Each rear motor of a quadcopter sits at the end of an arm, and crashes bend arms. We need 4,000 a year plus spares, and one shape should serve left and right. Measure x from the motor's axis along the arm, in mm.

- Motor: four M3 screws from below on a 19 mm circle, at 45 degrees to the arm. Its base is 24.8 mm across and its turning bell 34.8 mm. A screw head in the middle of the base stands 0.45 mm proud and must stay in reach.
- Two flat decks clamp the root from x 117 inward. Their spacing follows the arm.
- M3 screws pass through at x 122.5 and x 149.9. The arm must pull out with the inner screw still in place.
- Beside the root, a 5.7 mm screw head hangs from the upper deck at x 161, 11.7 mm from the arm's axis on the side toward the craft's nose. The arm must clear it.
- The craft's centre plane crosses the axis at x 171, at 45.5 degrees. The opposite arm lies beyond it.
- Three 2.3 mm wires run side by side along the top.
- Thrust is 25 N upward. The tip may rise 2 mm.

Stiffness for little mass is the task. I rout the arm from 7075-T6, 6 mm thick and 10 mm wide, which also carries the 7.1 mm row of wires.

Four windows run along it with 3 mm rungs between. They narrow from 5.4 to 4.2 mm toward the root, where the moment grows. The worst section, at x 101, keeps 5.8 mm of width: 25 × 101 / 34.8 mm³ = 73 MPa. With a second moment of about 100 mm⁴ over 117 mm, the tip rises 1.9 mm.

The outer screw has a closed hole. The inner one sits in a fork that is open toward the root, so the arm slides out past it. The root's end is mitred 0.1 mm short of the centre plane.

A 13 mm hole clears the motor's middle screw and lets a key in. The arm's nose ends 20 mm from the axis, beyond the 17.4 mm radius of the bell, and takes a head-on knock before the bell does. The flat shape turns over for the other side.

The part in build123d (millimetres):

```python
"""Rear arm."""

import math
from build123d import *

REAR_SPAN = 244
MOTOR_LINES = 187
REAR_SWEEP = 44.5
BUTTON_HEAD = 1.65  # the craft rests on its ISO 7380 M3 heads
BOTTOM_T = 2.5
ARM_T = 6
BOTTOM_Z = BUTTON_HEAD
ARM_Z = BOTTOM_Z + BOTTOM_T
MIDDLE_Z = ARM_Z + ARM_T
REAR_POST = (15, -11.5)
M3_CLEAR = 3.2
ARM_W = 10
MOTOR_PCD, SHAFT_HOLE = 19, 13  # the 19 mm M3 motor pattern
MOTOR_PAD = [(-22.5, 0, 4), (-7, 12.6, 8), (10, 12.6, 3), (19.5, ARM_W / 2, 12)]
REAR_ROOT = [(113, ARM_W / 2, 20), (140, 8, 20), (185, 8, 0)], [(113, -ARM_W / 2, 20), (132, -9, 20), (185, -9, 0)]
REAR_BOLT = 122.5
PAD_WINDOW, ROOT_WINDOW, ROOT_FORK, ROOT_WINDOW_Y = (33, 7.4), (13, 7), 10.4, -0.7
BAY_START, BAY_PITCH, RUNG, BAY_WIDTHS = 20.5, 21.5, 3, (5.4, 5, 4.4, 4.2)
ROOT_GAP = 0.1  # between a root and the centre line


def rounded(corners):
    """A flat face through (x, y, radius) corners."""
    arcs = []
    for before, corner, after in zip(corners[-1:] + corners[:-1], corners, corners[1:] + corners[:1]):
        p, radius = Vector(corner[:2]), corner[2]
        a, b = (Vector(before[:2]) - p).normalized(), (Vector(after[:2]) - p).normalized()
        half = math.acos(max(-1, min(1, a.dot(b)))) / 2
        leg = radius / math.tan(half)
        arcs.append([p + a * leg, p + (a + b).normalized() * (radius / math.sin(half) - radius), p + b * leg] if radius else [p])
    edges = []
    for arc, following in zip(arcs, arcs[1:] + arcs[:1]):
        edges += [Edge.make_three_point_arc(*arc)] if len(arc) > 1 else []
        edges.append(Edge.make_line(arc[-1], following[0]))
    face = Face(Wire(edges))
    return face if face.normal_at().Z > 0 else -face


def polar(radius, degrees):
    return radius * math.cos(math.radians(degrees)), radius * math.sin(math.radians(degrees))


REAR_PLACE = Location((REAR_SPAN / 2, MOTOR_LINES / 2, MIDDLE_Z), 180 + REAR_SWEEP)


def point(place, *xyz):
    return (place * Pos(*xyz)).position


MOTOR_BOLTS = [polar(MOTOR_PCD / 2, 45 + 90 * k) for k in range(4)]
place = REAR_PLACE
root = REAR_ROOT
bolt = REAR_BOLT
post = REAR_POST
bays = 4

inner = point(place.inverse(), *post, MIDDLE_Z)
with BuildPart() as part:
    with BuildSketch() as outline:
        add(rounded(MOTOR_PAD + root[0] + root[1][::-1] + [(x, -y, r) for x, y, r in MOTOR_PAD[:0:-1]]))
        with Locations(place.inverse() * Pos(ROOT_GAP, 0, MIDDLE_Z)):
            Rectangle(100, 400, align=(Align.MAX, Align.CENTER), mode=Mode.SUBTRACT)
        with Locations((inner.X + 25, inner.Y)):
            SlotCenterToCenter(50, M3_CLEAR, mode=Mode.SUBTRACT)
        with Locations((inner.X + 5, ROOT_WINDOW_Y)):
            RectangleRounded(50, ROOT_FORK, 2.2, align=(Align.MIN, Align.CENTER), mode=Mode.SUBTRACT)
        fillet([v for v in outline.vertices() if point(place, v.X, v.Y).X < 2 * ROOT_GAP], 0.8)
        Circle(SHAFT_HOLE / 2, mode=Mode.SUBTRACT)
        SlotOverall(*PAD_WINDOW, mode=Mode.SUBTRACT)
        for k, width in enumerate(BAY_WIDTHS[:bays]):
            with Locations((BAY_START + BAY_PITCH * k, 0)):
                SlotOverall(BAY_PITCH - RUNG, width, align=(Align.MIN, Align.CENTER), mode=Mode.SUBTRACT)
        with Locations(((bolt + inner.X) / 2, ROOT_WINDOW_Y)):
            SlotOverall(*ROOT_WINDOW, mode=Mode.SUBTRACT)
    extrude(amount=ARM_T / 2, both=True)
    with Locations(*MOTOR_BOLTS, (bolt, 0)):
        Hole(M3_CLEAR / 2)

result = part.part
```
